300,000 left rear arms a year are needed for a folding drone; each carries a motor 152 mm from its hinge. At the root a knuckle's spigot, 12.6 mm across, reaches 21 mm past a slanted seam that lies 25 mm from the hinge. The spigot has a cable channel 8.1 mm wide, open below, and two 1.35 mm pilot holes, 9 and 16.5 mm beyond the seam, measured along the arm's middle line, and 2.3 mm forward of that line. The motor has a flat base of 27.8 mm with three M2 threads on a 16 mm circle; its shaft and a 7 mm clip hang 1.8 mm below that face. Three motor leads of 1.1 mm and a light's lead run from root to motor. A cap closes the motor's underside, held by two 1.7 mm screws 10.8 mm either side of the arm's line and 4 mm beyond the motor's axis. Thrust is up to 9.7 N, square to the arm; the motor draws cooling air under its rim.

Thrust bends the tube most just past the spigot: 9.7 N x 106 mm = 1.0 N m. An oval of about 14.4 mm with 1.1 mm walls sees some 7 MPa there and gives about 1 mm at the motor. Glass-filled nylon is enough, and one moulding includes tube and motor seat.

A slide about 125 mm long cores the tube from the root. The outside narrows from 15.4 mm to about 12 at the motor end, a slope of at least 0.7 degrees a side. That gives the slide its draft with an even wall.

The root is cut on the knuckle's slant, and a tongue below covers the open cable channel. Two flat seats take the screws' heads, which stand about 1.3 mm proud of the tube.

The round seat has a 2 mm floor with three 2.2 mm holes and an 8 mm hole for shaft and clip. Its rim is low enough to leave the motor's air gap open. A slot leads the motor's leads up from the tube, and the light's lead down into the cap.

The model, in FreeCAD:

```python
"""Left rear arm."""

import math
import FreeCAD as App
import Part
from FreeCAD import Vector

SIDES = (1, -1)
WALL = 1.2
SEAM = 0.2
SHUT_OFF = 4  # degrees from the pull, where a mould's steel shuts on steel
ROOT_R, TIGHT_R = WALL / 2, 0.4  # of the mouldings' inside corners, and of those that another piece lies close to
PILOT = 1.35
CLEAR = 2
HEAD_ROOM = 3.6
BOSS = 3.8
REAR_HEADING, REAR_LEAN, REAR_LENGTH = -40.5, (3, 17), 152
REAR_SKEW, REAR_DIP = 22.5, 1  # the rear hinge's axis, forward of crosswise and downward
REAR_JOINT, JOINT_SLANT = 25.4, 1.07  # the slanted seam between knuckle and arm
REAR_TUBE = [(10.8, 7.7, 7.7, 2), (133, 5.9, 6.1, 2.4), (139, 7.4, 6.1, 2.5), (145, 11.5, 6.1, 2.6)]
TUBE_WALL = 1.1
CHANNEL = 8
ARM_SCREWS = [(9, 2.3), (16.5, 2.3)]  # beyond the seam
POD_R, POD_TOP, POD_LOW, POD_SEAT, POD_FLOOR = 15.8, 1.2, -6.5, -1.5, -3.5  # the rim leaves the gap under the bell open: the motor draws its air there
POD_SCREWS = [(4, s * 10.8) for s in SIDES]
BUMPER, BUMPER_H = (-18.5, -12, 6, 8.7), 1.2  # a rib where a rear arm meets its pod: from and to along the arm, then across it
FLARE_END = 13.2  # from the motor's axis: above the rim the tube ends square, not in a feather edge
BELL_D = 27.8
MOTOR_PCR = 8


def slope(degrees):
    return math.tan(math.radians(degrees))


def polar(r, degrees):
    return r * math.cos(math.radians(degrees)), r * math.sin(math.radians(degrees))


def block(x0, x1, y0, y1, z0, z1):
    return Part.makeBox(x1 - x0, y1 - y0, z1 - z0, Vector(x0, y0, z0))


def cone(root, tip, d, draft=0):
    """A round from root to tip, d across at the tip and drafted toward the root."""
    way = Vector(*tip) - Vector(*root)
    if draft:
        return Part.makeCone(d / 2 + way.Length * slope(draft), d / 2, way.Length, Vector(*root), way)
    return Part.makeCylinder(d / 2, way.Length, Vector(*root), way)


def uprights(spots, root, tip, d, draft=0):
    """A pattern of rounds along z."""
    return [cone((x, y, root), (x, y, tip), d, draft) for x, y in spots]


def oblong(x0, x1, y0, y1, z, r=0):
    """A rectangle at height z, its corners rounded by r."""
    if not r:
        return Part.makePolygon([Vector(x, y, z) for x, y in ((x0, y0), (x1, y0), (x1, y1), (x0, y1), (x0, y0))])
    centres = [(x0 + r, y0 + r, 180), (x1 - r, y0 + r, 270), (x1 - r, y1 - r, 0), (x0 + r, y1 - r, 90)]
    arcs = [Part.makeCircle(r, Vector(x, y, z), Vector(0, 0, 1), a, a + 90) for x, y, a in centres]
    lines = [Part.makeLine(a.valueAt(a.LastParameter), b.valueAt(b.FirstParameter))
             for a, b in zip(arcs, arcs[1:] + arcs[:1])]
    return Part.Wire([edge for pair in zip(arcs, lines) for edge in pair])


def drawn(x0, x1, y0, y1, z, amount, taper, r=0):
    """An oblong extruded with draft; a negative taper widens it."""
    d = abs(amount) * slope(taper)
    return Part.makeLoft([oblong(x0, x1, y0, y1, z, r),
                          oblong(x0 + d, x1 - d, y0 + d, y1 - d, z + amount, r - d if r else 0)], True, True)


def both_ways(outline, height, taper=0.7):
    """An outline extruded up and down from the parting at z = 0, with draft."""
    return drawn(*outline, 0, height, taper).fuse(drawn(*outline, 0, -height, taper))


def oval(x, a, b, n=2):
    """A closed curve across the arm at x, with half axes a and b; n = 2 is an ellipse, more is fuller."""
    turns = [math.radians(-90 + 18 * k) for k in range(20)]
    reach = [(abs(math.cos(t)) ** n + abs(math.sin(t)) ** n) ** (-1 / n) for t in turns]
    points = [Vector(x, a * r * math.cos(t), b * r * math.sin(t)) for r, t in zip(reach, turns)]
    curve = Part.BSplineCurve()
    curve.interpolate(Points=points, PeriodicFlag=True, Parameters=[float(k) for k in range(21)])
    return Part.Wire([curve.toShape()])


def eased(rows, at):
    """The row at a place between the given rows, on curves that never overshoot them."""
    rows = sorted(rows)
    rates = [[(v - u) / (b[0] - a[0]) for u, v in zip(a, b)] for a, b in zip(rows, rows[1:])]
    leans = [rates[0], *([2 * p * q / (p + q) if p * q > 0 else 0 for p, q in zip(a, b)] for a, b in zip(rates, rates[1:])), rates[-1]]
    k = min(max(sum(row[0] <= at for row in rows) - 1, 0), len(rows) - 2)
    h = rows[k + 1][0] - rows[k][0]
    t = (at - rows[k][0]) / h
    return [(1 + 2 * t) * (1 - t) ** 2 * a + t * (1 - t) ** 2 * h * p + t * t * (3 - 2 * t) * b + t * t * (t - 1) * h * q
            for a, b, p, q in zip(rows[k], rows[k + 1], leans[k], leans[k + 1])][1:]


def steps(first, last, count):
    return [first + (last - first) * k / (count - 1) for k in range(count)]


def arm_ways(heading, lean):
    """The way along an arm, and its motor's axis, which stands square on it."""
    out, ahead = (math.sin(math.radians(a)) for a in lean)
    up = Vector(out, ahead, math.sqrt(1 - out * out - ahead * ahead))
    x, y = polar(1, heading)
    return Vector(x, y, -(x * up.x + y * up.y) / up.z).normalize(), up


REAR_WAY, REAR_UP = arm_ways(REAR_HEADING, REAR_LEAN)
REAR_AXIS = Vector(*polar(1, REAR_SKEW), -slope(REAR_DIP)).normalize()
REAR_NORMAL = REAR_WAY.cross(REAR_AXIS).normalize()
NECK_TURN = math.degrees(math.atan2(REAR_UP.cross(REAR_NORMAL).dot(REAR_WAY), REAR_UP.dot(REAR_NORMAL)))  # about the arm, from the motor's axis to the neck's


def to_neck(shape):
    """A shape given in the neck's frame, placed in the arm's: x along the arm, z along the motor."""
    return shape.rotated(Vector(0, 0, 0), Vector(1, 0, 0), NECK_TURN)


def to_pod(shape):
    return shape.translated(Vector(REAR_LENGTH, 0, 0))


def tube(rows, wall, first, last):
    """What lies a wall inside an arm's outside, between two places."""
    (x0, *root), (x1, *tip) = rows[:2]
    sections = []
    for x in (first, last):
        t = (x - x0) / (x1 - x0)
        a, b, n = (p + (q - p) * t for p, q in zip(root, tip))
        draft = max(0, (x - x0) * slope(0.56) - (root[0] - a))  # more taper for a core whose outside has less than 0.56 degrees
        high = max(0, (x - x0) * slope(0.56) - (root[1] - b))
        sections.append(oval(x, a - wall - draft, b - wall - high, n))
    return Part.makeLoft(sections, True, True)


def flared_tube(rows):
    """The arm's outside, which flares into the pod."""
    (x0, *root), (x1, *tip) = rows[:2]
    line = [(x, *(p + (q - p) * (x - x0) / (x1 - x0) for p, q in zip(root, tip))) for x in (x0, x1 - 30, x1 - 10)]
    sections = [oval(x, *eased([*line, *rows[1:]], x)) for x in steps(x0, rows[-1][0], 27)]
    return Part.makeLoft(sections, True, False, False, 8)


def past_seam(gap):
    """All beyond the slanted seam, in the neck's frame."""
    x = REAR_JOINT + gap
    points = [(x - 14 * JOINT_SLANT, -14), (200, -14), (200, 14), (x + 14 * JOINT_SLANT, 14), (x - 14 * JOINT_SLANT, -14)]
    return Part.Face(Part.makePolygon([Vector(u, v, -20) for u, v in points])).extrude(Vector(0, 0, 40))


def arm_screws():
    """Where each screw's head bears on the arm, in the neck's frame."""
    return [(REAR_JOINT + x, y, -7.3 + x * 0.01) for x, y in ARM_SCREWS]


def arm_core():
    """The hollow of an arm, which a long slide forms."""
    return tube(REAR_TUBE, TUBE_WALL, REAR_TUBE[0][0] - 1, REAR_LENGTH - 16.5)


def motor_screws():
    return [polar(MOTOR_PCR, a) for a in (0, 120, 240)]


def lead_slot():
    """The leads' way from the tube to motor and light. Its edges lean, as the mould's halves shut on each other there."""
    return drawn(-19.4, -10.6, -3, 3, POD_LOW - 3, 11.5, SHUT_OFF, 1.4)


def solid_arm():
    """A right arm before its tube is cored."""
    under_pod = Part.makeCone(POD_R - 1.3, POD_R - 1.45, POD_FLOOR - POD_LOW + 3, Vector(0, 0, POD_LOW - 3))
    under_pod = under_pod.makeFillet(ROOT_R, [e for e in under_pod.Edges if e.BoundBox.ZMin > POD_FLOOR - 0.1])
    under_pod = under_pod.fuse(lead_slot()).removeSplitter()
    under_pod = under_pod.cut(uprights(POD_SCREWS, POD_FLOOR + 1, POD_LOW - 4, BOSS, 1))

    seat = cone((0, 0, 9), (0, 0, POD_SEAT), BELL_D + 1, 2)
    seat = seat.makeFillet(TIGHT_R, [e for e in seat.Edges if e.BoundBox.ZMax < POD_SEAT + 0.1])

    # the root is cut on the slant, and a tongue covers the knuckle's channel
    root = block(0, 60, -13, 13, -12, 12).cut([
        to_neck(past_seam(SEAM)),
        to_neck(block(REAR_TUBE[0][0] + 0.2, 60, -CHANNEL / 2 + 0.15, CHANNEL / 2 - 0.15, -12, -2))])
    arm = flared_tube(REAR_TUBE).cut(root)

    seats = [to_neck(cone((x, y, z + 2.2), (x, y, z), HEAD_ROOM + 1.2, 10)) for x, y, z in arm_screws()]  # seats for the screws' heads
    arm = arm.fuse(seats).removeSplitter()
    pod = Part.makeCone(POD_R - 0.2, POD_R, -POD_LOW, Vector(0, 0, POD_LOW))
    pod = pod.fuse(Part.makeCone(POD_R, POD_R - 0.3, POD_TOP)).removeSplitter()
    arm = arm.fuse(to_pod(pod)).removeSplitter()
    arm = arm.fuse(to_pod(both_ways(BUMPER, BUMPER_H, 2))).removeSplitter()

    arm = arm.cut(to_pod(drawn(-FLARE_END, 0, -POD_R, POD_R, POD_TOP, 9, -2))).removeSplitter()
    holes = (uprights(motor_screws(), POD_FLOOR - 1, 0, 2.2)
             + uprights([(0, 0)], POD_FLOOR - 1, 0, 8)
             + uprights(POD_SCREWS, POD_LOW - 1, 0, PILOT))
    arm = arm.cut([to_pod(tool) for tool in [under_pod, seat] + holes]
                  + [to_neck(cone((x, y, z - 3), (x, y, z), HEAD_ROOM - 0.2)) for x, y, z in arm_screws()]
                  + [to_neck(cone((x, y, z - 1), (x, y, z + 3), CLEAR)) for x, y, z in arm_screws()])
    return arm.removeSplitter()


piece = solid_arm().cut(arm_core()).removeSplitter()

result = piece.mirror(Vector(0, 0, 0), Vector(0, 1, 0))
Part.show(result)
```
